- Hangs a 200 W motor in a window in the side of a robot's forearm, and sets its belt.
- Datum: the motor's axis on the forearm's flat side face; x toward the wrist, z up.
- Window: about 77 by 65 mm, from x = −44 to 33.
- Threads in the forearm: M4 at x = −36 and 18, z = ±40.
- Motor: body inside the forearm, flange level with the side face, 60 mm square, pilot 50 mm, four M4 threads on a 70 mm circle.
- Belt: 3 mm pitch, runs outside the face to a pulley 115.5 mm toward the wrist. It pulls with up to 130 N and needs ±2 mm of adjustment.
- 600 a year.

Flange and side face are level, so a flat plate across the window can hold both: the motor is screwed to its inner side, and the plate to the forearm. That is a laser-cut blank of 3 mm DC01 with no bend, 79 × 92 mm, with 8 mm corners.

A 50.4 mm hole centres the motor's pilot, with four 4.5 mm holes round it. The four outer holes are slots, 4.5 mm wide and 4 mm between centres, along the belt. The motor moves straight toward or away from the wrist, so ±2 mm of slide is ±2 mm of centre distance.

Friction holds the setting. Four M4 screws at about 4 kN each and a friction of 0.12 grip with 1.9 kN, far above the belt's 130 N, so no tensioning screw is needed. Each screw takes a 9 mm washer: beside the slot a bare 7 mm head bears on only 9 mm², and at 430 MPa it would sink into the soft sheet. The washer bears on about 30 mm², which brings that down to about 135 MPa.

CAD program (CadQuery, mm):

```python
"""J5 motor plate, drawn flat from the motor's axis: x toward the wrist, y down the forearm's side face, z out of it."""

import cadquery as cq


def grid(us, vs):
    return [(u, v) for u in us for v in vs]


def both(v):
    return (-v, v)


CLEAR = {3: 3.4, 4: 4.5, 5: 5.5, 6: 6.6, 8: 9, 10: 11, 12: 13}
MOTORS = {"J5": {"pilot": 50, "pcd": 70}}
BRACKET_T = 3
J5_PLATE, J5_PLATE_SCREWS = (-48, 31, 46), grid((-36, 18), both(40))  # from the motor's axis

rear, front, half = J5_PLATE
plate = (
    cq.Workplane("XY")
    .moveTo((rear + front) / 2, 0)
    .rect(front - rear, 2 * half)
    .extrude(BRACKET_T)
    .edges("|Z")
    .fillet(8)
    .pushPoints([(0, 0)])
    .circle(MOTORS["J5"]["pilot"] / 2 + 0.2)
    .cutThruAll()
    .polarArray(MOTORS["J5"]["pcd"] / 2, 45, 360, 4)
    .circle(CLEAR[4] / 2)
    .cutThruAll()
    .pushPoints(J5_PLATE_SCREWS)  # slots for tensioning the belt
    .slot2D(4 + CLEAR[4], CLEAR[4])
    .cutThruAll()
)

result = plate
```
